At one end of a battery bay, two AAA cells lie side by side and must be joined to each other and to the circuit board above. Design the piece that does it; it carries up to 3 A, and we use 20,000 a year.

Datum: the bay's end wall is x = 0, y = 0 lies midway between the cells, z is height above the floor, in mm.

- Cell axes: y ±5.45, z 9.8. Cell ends nominally at x 3.65, one flat and one with a 3.7 pip. They want about 3 N each; stops limit a spring's travel to 1.3, or to about 1.85 under a reversed cell of the greatest length, 44.5.
- A plastic rib faces the wall, 1.05 away, with openings 5.6 wide at each cell up to z 12.9.
- A shelf closes the gap at z 15.2, with a slot 2.4 wide at y 0.
- Board: z 21.1 to 22.7, with a 1.5 hole at y 0, x 0.1.
- A cover closes the bay below. Its inside is at z 4.2, and on one side it curves up, to z 4.8 at 8 from the middle.

It is pushed in from below and must stay put until it is soldered.

One strip can be spring, link and solder pin, so I stamp it from 0.2 mm spring steel and plate it with nickel for a clean contact.

A flat plate lies against the wall. Behind each cell a leg runs down, folds forward and rises as a leaf 5.2 wide, narrow enough for the 5.6 openings. Folding at the bottom gives the leaf a longer spring in a shallow space. Its crest is at z 10.5 and stands free at x 4.35, so a nominal cell pushes it back by 0.7. I estimate 3.2 N there, to be tested. With a 5.4 lever the stress is 6 × 3.2 × 5.4 / (5.2 × 0.2²) = 500 MPa; at the full 1.3 of travel it is about 930, and at 1.85 about 1320, which strip hardened to a tensile strength of 1600 bears.

The plate's top edge stops under the shelf at z 15.2. A 2.2 neck passes the slot and ends in a pointed tail, 1.2 wide, that finds the board's hole. Two spurs, bent out by 18° and pointing down, bite into the rib and keep the piece from dropping out.

The model, in build123d:

```python
"""Double contact."""

from math import atan2, degrees, hypot
from build123d import *

SIDES = (1, -1)
CELL_L = 44.3
CELL_PITCH = 10.9
FRAME_PARTING = 15.2
BAY_X = 25.8
STRIP_T, STRIP_R = 0.2, 1
LEAF_W, FOLD_Z, FOLD_FLAT, CREST_Z, LEAF_TIP, LEAF_TIP_ANGLE = 5.2, 6.25, 0.3, 10.5, 1, 45  # 4.6 N/mm, and elastic over 1.9
LEAF_PRELOAD = 0.7  # presses on any cell from 43.5 to 44.5; drawn free, into the cell
WING_W, WING_Z, NECK_W, NECK_TOP = 8.8, (8.8, FRAME_PARTING), 2.2, 19.9
TAIL_W, TAIL_TOP, TAIL_POINT, TAIL_TAPER = 1.2, 23.9, 0.5, 0.8
SPUR_W, SPUR_Z, SPUR_ANGLE, SPUR_L = 1.4, 14, 18, 3.5  # two spurs press the plate to the wall and bite into the rib; drawn free, 0.2 into it
CONTACT_X = BAY_X


def outline(*points):
    """A face through the points; a point with a third number rounds its corner."""
    with BuildSketch() as shape:
        with BuildLine():
            Polyline(*(p[:2] for p in points), close=True)
        make_face()
        for p in (p for p in points if len(p) == 3):
            fillet(shape.vertices().sort_by_distance(p[:2])[0], p[2])
    return shape.sketch


def across(profile, x0, x1, mode=Mode.ADD):
    """Extrudes a (y, z) profile from x0 to x1."""
    return extrude(Plane.YZ.offset(x0) * profile, amount=x1 - x0, dir=(1, 0, 0), mode=mode)


def along(profile, y0, y1, mode=Mode.ADD):
    """Extrudes an (x, z) profile from y0 to y1."""
    return extrude(Plane.XZ.offset(-y0) * profile, amount=y1 - y0, dir=(0, 1, 0), mode=mode)


LEAF_RISE = (CONTACT_X - CELL_L / 2 + LEAF_PRELOAD - 2 * (STRIP_R + STRIP_T) - FOLD_FLAT, CREST_Z - FOLD_Z)
LEAF_ANGLE, LEAF_L = round(degrees(atan2(LEAF_RISE[1], LEAF_RISE[0]))), round(hypot(*LEAF_RISE), 1)
LEAF_BENDS = ((90, FOLD_FLAT), (LEAF_ANGLE, LEAF_L), (LEAF_TIP_ANGLE, LEAF_TIP))  # each bend, and the flat after it


def strip_profile(root, bends):
    """A tongue that leaves the plate downward at height root, through bends with a flat after each."""
    with BuildSketch() as profile:
        with BuildLine():
            point, way = Vector(STRIP_T / 2, root), Vector(0, -1)
            for angle, flat in bends:
                bend = JernArc(point, way, STRIP_R + STRIP_T / 2, angle)
                way = bend % 1
                point = Line(bend @ 1, bend @ 1 + way * flat) @ 1
        trace(line_width=STRIP_T)
    return profile.sketch


def plate_points(cells, foot, spur_foot):
    """The corners of a contact's plate as (y, z): a leg down to foot behind each cell, a spur at each side, and a pointed solder tail."""
    wing, leg, slit = cells[-1] + WING_W / 2, cells[-1] + LEAF_W / 2, SPUR_Z + 0.3
    side = [(leg - LEAF_W, WING_Z[0], 0.3), (leg - LEAF_W, foot)] if len(cells) > 1 else []
    side += [(leg, foot), (leg, slit, 0.15), (wing - SPUR_W, slit, 0.15), (wing - SPUR_W, spur_foot), (wing, spur_foot), (wing, WING_Z[1], 0.5),
             (NECK_W / 2, WING_Z[1], 0.1), (NECK_W / 2, NECK_TOP, 0.5), (TAIL_W / 2, NECK_TOP + TAIL_TAPER, 0.5), (TAIL_W / 2, TAIL_TOP - TAIL_TAPER, 0.5),
             (TAIL_POINT / 2, TAIL_TOP, 0.15)]
    return side + [(-p[0], *p[1:]) for p in side[::-1]]


DOUBLE = (-CELL_PITCH / 2, CELL_PITCH / 2)
cells = DOUBLE

with BuildPart() as part:
    across(outline(*plate_points(cells, FOLD_Z, SPUR_Z)), 0, STRIP_T)
    for y in cells:
        along(strip_profile(FOLD_Z, LEAF_BENDS), y - LEAF_W / 2, y + LEAF_W / 2)
    for s in SIDES:
        wing = s * (cells[-1] + WING_W / 2)
        along(strip_profile(SPUR_Z, [(SPUR_ANGLE, SPUR_L)]), wing, wing - s * SPUR_W)

result = part.part
```
